On each side of a small driverless carrier a wheel gearbox hangs from a rocking arm, and this piece joins the two; 600 a year cover both hands. From the centre of the gearbox's 80 × 100 mm top, with x toward the wheel and y toward the arm's pivot, the gearbox has M8 threads at (±27, ±38) and holes at (31, 20) and (−31, −20) for 8 mm dowels that are pressed into this piece. The other side of the vehicle has the same gearbox, not a mirrored one, so there the dowels lie at (−31, 20) and (31, −20). The arm is a 20 mm plate on edge along x = 0, whose lower edge runs 10 mm above the gearbox from y = −40 to 33 and then curves down past it with a 30 mm radius, its corner at y = 56. The wheel pushes up with 2 kN, 64 mm to one side.

The arm leaves 10 mm above the gearbox, so a 10 mm plate of S235 fills the gap and welds to the arm. The offset wheel presses on the pad's outer edge with about 2.7 kN, and beside the arm that gives under 70 MPa.

The arm's curve dips through the pad's level 17 mm before the gearbox ends. I therefore fork the pad round it, 22 mm wide for the 20 mm plate and 20 mm deep. The prong on the wheel's side runs on to y = 75, so the weld there ends beyond the curve and not in it.

One shape serves both hands: turned over, it puts the long prong on the other side. For that it has four dowel holes, of which each side uses two. They are reamed after welding, and the 9 mm screw holes leave the locating to the dowels.

The part in FreeCAD (millimetres):

```python
"""Gearbox pad. It is turned over for the left rocker, so it has the dowels' holes for both hands."""

import math
import FreeCAD as App
import Part
from FreeCAD import Vector

CLEAR = {3: 3.4, 4: 4.5, 5: 5.5, 6: 6.6, 8: 9}
DOWEL_SEAT = 7.98


def pair(x, y):
    return [(-x, y), (x, y)]


def four(x, y):
    return pair(x, -y) + pair(x, y)


ARM_T = 20
PAD_T = 10
GEARBOX_W = 80
GEARBOX_L = 100
GEARBOX_SCREWS, GEARBOX_DOWELS = four(27, 38), [(-31, -20), (31, 20)]
PAD_FORK_W = ARM_T + 2
PAD_FORK_DEPTH = 20
PAD_FORK_R = 2
PAD_R, PRONG_END, PRONG_TIP = 8, 75, 12  # the prong on the wheel's side reaches past the arm's curve


def outline(corners):
    """A face through corners (u, v) or (u, v, radius)."""
    spots, runs = [Vector(c[0], c[1], 0) for c in corners], []
    for k, corner in enumerate(corners):
        here = spots[k]
        if len(corner) == 2:
            runs.append([here])
            continue
        back, on = spots[k - 1] - here, spots[(k + 1) % len(spots)] - here
        back.normalize()
        on.normalize()
        half, radius = math.acos(back.dot(on)) / 2, corner[2]
        reach = radius / math.tan(half)
        middle = back + on
        middle.normalize()
        runs.append([here + back * reach, here + middle * (radius / math.sin(half) - radius), here + on * reach])
    edges = []
    for run, following in zip(runs, runs[1:] + runs[:1]):
        if len(run) == 3:
            edges.append(Part.Arc(*run).toShape())
        if (following[0] - run[-1]).Length > 1e-6:
            edges.append(Part.LineSegment(run[-1], following[0]).toShape())
    return Part.Face(Part.Wire(edges))


def holes(shape, places, diameter):
    """Holes right through, along z."""
    return shape.cut([Part.makeCylinder(diameter / 2, 800, Vector(px, py, -400)) for px, py in places])


x, y, fork = GEARBOX_W / 2, GEARBOX_L / 2, PAD_FORK_W / 2
root = y - PAD_FORK_DEPTH
plate = outline([(-x, y, PAD_R), (-x, -y, PAD_R), (x, -y, PAD_R), (x, y, PAD_R), (fork + PRONG_TIP, PRONG_END, PAD_FORK_R),
                 (fork, PRONG_END), (fork, root, PAD_FORK_R), (-fork, root, PAD_FORK_R), (-fork, y)]).extrude(Vector(0, 0, PAD_T))
plate = holes(plate, GEARBOX_SCREWS, CLEAR[8])
plate = holes(plate, four(*GEARBOX_DOWELS[1]), DOWEL_SEAT)

result = plate
Part.show(result)
```
